- Leads a machine line from the outermost valve of a manifold to the plant's pipe at the side of the skid.
- Datum: the skid's middle plane; distances are measured outward along the tube's axis.
- Inner end: butt-welded to a valve port of 104 mm outside and 100 mm bore, whose face is at 520 mm.
- Support: a 30 mm wide clamp band round 104 mm, centred at 750 mm.
- The frame's outer face is at 780 mm. The site's fitter welds a 104 x 2 mm pipe to the outer end. The skid may reach to 1000 mm.
- Milk, beer or juice at 6 bar and 95 C, 40 m³/h; steam at 130 C; cleaning liquids. Wetted surface 0.8 µm Ra or better.
- We keep no 104 mm tube in stock.
- 320 a year.

Both ends are butt welds to 104 x 2 mm, which settles the section: any other bore would leave a step where product stays behind.

- **Length:** 308 mm, from the port at 520 mm to 828 mm. The free end stands 63 mm past the clamp band and 48 mm past the frame, so the fitter can get a torch all round it. It stays well inside the 1000 mm limit.
- **Pressure:** 0.6 MPa x 50 mm / 2 mm = 15 MPa round the wall, so pressure doesn't ask for more than 2 mm.
- **Material:** 316L, for product and cleaning liquids at 95 C.
- **Making:** with no such tube in stock, a strip is laser-cut, rolled and seam-welded. Honing then levels the seam inside and smooths the bore; polishing and passivating follow. The roughness is to be measured.
- **Ends:** cut square, with no flange or groove.

The model, in CadQuery:

```python
"""Side tube DN100; z = 0 is its outer end, 828 mm from the skid's middle plane, and z runs inward to the valve port."""

import cadquery as cq

PITCH_X = 300
COLUMNS = [PITCH_X * (i - 1.5) for i in range(4)]
LINE_D = 104
LINE_WALL = 2
SIDE_END = 828
LOWER_PORT = 70

d = LINE_D
length = SIDE_END - COLUMNS[-1] - LOWER_PORT
wall = LINE_WALL

tube = cq.Workplane("XY").circle(d / 2).circle(d / 2 - wall).extrude(length)

result = tube
```
